- Covers the open middle of a gripper's guide channel, so that chips and fingertips stay away from a moving wedge.
- Datum: centre of its seat in the aluminium housing, Z up.
- Seat: 56.4 × 46.4 with 5.2 corner radii, sunk 2.2 below the housing's top. The channel crosses it, 26 wide.
- Threads: four M3 at (±22, ±17.5), 7 deep.
- Underneath, wedge and jaws come up to Z −0.3.
- Overhead, the customer's fingers sweep across at Z 3.2; nothing may reach them, screw heads included.
- No working load, only knocks in handling; dry air, IP40.
- Quantity: 1,500 a year.

There are 3.2 mm between the seat and the passing fingers, and the screw heads must fit in that too. Sheet 2.5 mm thick leaves 0.7 mm of air above. It is also thick enough to sink an M3 countersunk head: the cone takes 1.7 mm and leaves 0.8 mm of straight hole.

The underside stays flat, because wedge and jaws pass only 0.3 mm below it.

The outline is 56 × 46 mm with 5 mm corners, 0.2 mm smaller than the seat all round, so the plate drops in without fitting work. Holes of 3.4 mm give the screws some freedom.

Stainless 304 needs no coating that passing fingers or chips could scratch off. Laser cutting needs no press tool, which 1,500 flat plates a year would hardly repay. The countersinks follow in a jig, and tumbling takes off the burrs.

The model, in FreeCAD:

```python
"""Top plate."""

import FreeCAD as App
import Part
from FreeCAD import Vector

PLATE_L, PLATE_W, PLATE_T, PLATE_R = 56, 46, 2.5, 5
PLATE_SCREWS = [(sx * 22, sy * 17.5) for sx in (1, -1) for sy in (1, -1)]
PLATE_SCREW = 3
PLATE_HOLE = 3.4
PLATE_SINK = 2.24 * PLATE_SCREW  # ISO 10642

plate = Part.makeBox(PLATE_L, PLATE_W, PLATE_T, Vector(-PLATE_L / 2, -PLATE_W / 2, 0))
corners = [e for e in plate.Edges if e.BoundBox.ZLength > PLATE_T / 2]
plate = plate.makeFillet(PLATE_R, corners)

# A 90 degree countersink is as deep to its tip as its radius
sink_r = PLATE_SINK / 2
for x, y in PLATE_SCREWS:
    plate = plate.cut(Part.makeCylinder(PLATE_HOLE / 2, PLATE_T + 2, Vector(x, y, -1)))
    plate = plate.cut(Part.makeCone(0, sink_r, sink_r, Vector(x, y, PLATE_T - sink_r)))

result = plate
Part.show(result)
```
